In each arm of a basin mixer this part houses two ceramic discs, guides the stem that turns them and stops it after 90° against 6 N m, in 65 °C water at 10 bar; 40,000 a year. From the arm's face, inward negative, the arm has a G1/2 thread, a 21.2 mm counterbore to -3 for an 18 x 2 O-ring, a ring space from -21 to -10 for the outflow and a flat seat at -23 for a 15.9 mm seal 3.8 high, under a 2.5 mm fixed disc with 3 mm tabs at radius 6.8 and a 3 mm moving disc, both 15.4 across. The stem has wings 3.95 wide and 15 across from -10.5 to -4.3, a 10.95 mm shaft with two 8.5 x 1.5 O-rings in 8.5 mm grooves from -1 to 1 and from 3 to 5, a thrust washer ending at 8 and a 7.95 mm journal clipped at 14.2, all under an M24 x 1 shroud.

Bores that must run true to each other call for turning, here from CW617N brass bar; hexagon, windows, notches and stop pocket are milled.

The 24 mm flange lands on the arm, so turned lengths set the seal's squeeze: 0.8 of 3.8 mm, or 21%. The tab notches run 1 mm past the tabs, so the fixed disc can float and the seal keeps the discs pressed together.

Above the discs, two windows 4 mm high open into the ring space between posts 10 mm wide. The pocket over them has round ends 4 mm wide that catch the stem's wings. The 6 N m gives about 450 N on each wing, or some 43 MPa on the brass.

An 11 mm bore ends in a shoulder at 8 mm for the thrust washer, and an 8 mm bore guides the journal. A cone leads the stem's O-rings in. A 17 mm hexagon takes the spanner.

The part in FreeCAD (millimetres):

```python
"""Valve housing. Water enters at the mouth and leaves by two windows above the discs"""

import math

import FreeCAD as App
import Part
from FreeCAD import Vector

THREAD_LEAD = 1.2
G_D = 20.955
NECK_D = 18
NECK_L = 3
FLANGE_D = 24
FLANGE_H = 6
FLANGE_CHAMFER = 0.7
HEX_AF, HEX_TOP = 17, 14
SEAT_Z, MOUTH_Z, BARREL_D, DISC_BORE = -23, -22.5, 18.5, 15.6
SEAL_H = 3.8
SEAL_SQUEEZE = 0.8
FIXED_T = 2.5
MOVING_T = 3
FIXED_Z = SEAT_Z + SEAL_H - SEAL_SQUEEZE
MOVING_Z = FIXED_Z + FIXED_T
WINDOW_Z = MOVING_Z + MOVING_T
WINDOW_H, POST_W = 4, 10
TAB_D, TAB_AT, TAB_FLOAT = 3.2, 6.8, 1  # the fixed disc floats, so that the seat seal presses the discs together
POCKET_Z = WINDOW_Z + WINDOW_H
POCKET_H, POCKET_BORE, RING_LEAD, WING_W, WING_AT, TRAVEL = 6.5, 11.6, 1, 4, 5.7, 90
POCKET_TOP = POCKET_Z + POCKET_H
STEM_D, JOURNAL_D, SHOULDER_Z = 11, 8, 8


def turned(steps):
    """A round solid about z, from the (diameter, z) corners of its profile."""
    points = [Vector(0, 0, steps[0][1])] + [Vector(d / 2, 0, z) for d, z in steps] + [Vector(0, 0, steps[-1][1])]
    profile = Part.Face(Part.makePolygon(points + points[:1]))
    return profile.revolve(Vector(0, 0, 0), Vector(0, 0, 1), 360)


def polar(r, angle):
    """The point at that radius and angle."""
    return Vector(r * math.cos(math.radians(angle)), r * math.sin(math.radians(angle)), 0)


body = turned([
    (BARREL_D, MOUTH_Z),
    (BARREL_D, POCKET_Z),
    (G_D, POCKET_Z + THREAD_LEAD),
    (G_D, -NECK_L),
    (NECK_D, -NECK_L),
    (NECK_D, 0),
    (FLANGE_D, 0),
    (FLANGE_D, FLANGE_H - FLANGE_CHAMFER),
    (FLANGE_D - 2 * FLANGE_CHAMFER, FLANGE_H),
])
corners = [polar(HEX_AF / 2 / math.cos(math.pi / 6), 60 * i) for i in range(6)]
hexagon = Part.Face(Part.makePolygon(corners + corners[:1])).extrude(Vector(0, 0, HEX_TOP - FLANGE_H))
hexagon.translate(Vector(0, 0, FLANGE_H))

# The stem's O-rings pass the pocket freely and meet a lead-in
bore = turned([
    (DISC_BORE, MOUTH_Z),
    (DISC_BORE, POCKET_Z),
    (POCKET_BORE, POCKET_Z),
    (POCKET_BORE, POCKET_TOP),
    (STEM_D, POCKET_TOP + RING_LEAD),
    (STEM_D, SHOULDER_Z),
    (JOURNAL_D, SHOULDER_Z),
    (JOURNAL_D, HEX_TOP),
])

# The ends of this pocket stop the stem's wings, shut and open
outer, inner = WING_AT + WING_W / 2, WING_AT - WING_W / 2
open_end = polar(WING_AT, 0) + polar(WING_W / 2, 90)
shut_end = polar(WING_AT, -TRAVEL) + polar(WING_W / 2, -TRAVEL - 90)
outline = Part.Wire([
    Part.Arc(polar(outer, -TRAVEL), polar(outer, -TRAVEL / 2), polar(outer, 0)).toShape(),
    Part.Arc(polar(outer, 0), open_end, polar(inner, 0)).toShape(),
    Part.Arc(polar(inner, 0), polar(inner, -TRAVEL / 2), polar(inner, -TRAVEL)).toShape(),
    Part.Arc(polar(inner, -TRAVEL), shut_end, polar(outer, -TRAVEL)).toShape(),
])
pocket = Part.Face(outline).extrude(Vector(0, 0, POCKET_H))
pocket.translate(Vector(0, 0, POCKET_Z))

# Notches for the fixed disc's tabs, then the windows
notches = [
    Part.makeCylinder(TAB_D / 2, MOVING_Z + TAB_FLOAT - MOUTH_Z, Vector(x, 0, MOUTH_Z))
    for x in (-TAB_AT, TAB_AT)
]
windows = [
    Part.makeBox(BARREL_D, BARREL_D, WINDOW_H, Vector(-BARREL_D / 2, y, WINDOW_Z))
    for y in (-POST_W / 2 - BARREL_D, POST_W / 2)
]

result = body.fuse(hexagon).cut(bore)
for tool in [pocket, pocket.rotated(Vector(0, 0, 0), Vector(0, 0, 1), 180)] + notches + windows:
    result = result.cut(tool)
result = result.removeSplitter()
Part.show(result)
```
